The rotor of a servo motor is built from three short sections in a row, each turned 5° from the last. This piece is the core of one section: it carries the magnets, passes their flux and hands their torque to the shaft.

- Shaft seat 22.03 mm across; the piece is pushed on along the axis and needs no key.
- Length along the shaft 25.4 mm, end to end with its neighbours.
- Eight glued magnets, evenly spaced, each 11.2 mm wide, 25.2 long and 3.2 thick in the middle, with flat undersides. Their outsides must lie on a radius of 18.9 mm.
- Flux 0.23 mWb per pole.
- Torque up to 3.7 N m, at up to 4,750 rpm.
- Low inertia matters.

Quantity: 60,000 a year.

Sintering suits a short piece with one section from end to end: the press forms all eight magnet beds at once, and only the bore is ground. The material is soft magnetic sintered steel, since the magnets' flux returns through it.

Magnets 3.2 mm thick under a radius of 18.9 put the flats at 15.7 mm. That leaves 4.7 mm of iron over the bore under the middle of each magnet, where the flux parts to both sides, and 5.7 mm at the beds' edges. Half a pole's flux passes from bed to bed there: 0.115 mWb through 5.7 x 25.4 mm is about 0.8 T, below saturation. More iron would push the magnets outward and raise inertia.

Each bed is 11.6 mm wide, 0.2 mm of play a side for glue. Ridges 0.6 mm high remain between the beds. They locate the magnets at the right angle, and a press tool can hold the hub by its beds to set the 5° turn.

The bore is 22 mm, so the shaft's 0.03 mm of interference carries the torque. At roughly 50 MPa and a friction of 0.1 it holds about 90 N m against 3.7. Chamfers of 0.5 mm lead the shaft in.

The model, in FreeCAD:

```python
"""Rotor hub."""

import FreeCAD as App
import Part
from FreeCAD import Vector

POLES = 8
STACK_L = 25.4
HUB_BORE = 22
HUB_LEAD = 0.5
HUB_FLAT = 15.7
HUB_R = 17.3
MAGNET_W = 11.2

pocket_w = MAGNET_W + 0.4
pocket = Part.makeBox(4, pocket_w, STACK_L, Vector(HUB_FLAT, -pocket_w / 2, 0))
pocket = pocket.makeFillet(0.2, [e for e in pocket.Edges if e.BoundBox.ZLength > STACK_L / 2])
pockets = [pocket.rotated(Vector(0, 0, 0), Vector(0, 0, 1), i * 360 / POLES) for i in range(POLES)]

hub = Part.makeCylinder(HUB_R, STACK_L).cut(pockets)
hub = hub.cut(Part.makeCylinder(HUB_BORE / 2, STACK_L))
bore_edges = [e for e in hub.Edges if isinstance(e.Curve, Part.Circle) and abs(e.Curve.Radius - HUB_BORE / 2) < 0.01]
hub = hub.makeChamfer(HUB_LEAD, bore_edges)

result = hub
Part.show(result)
```
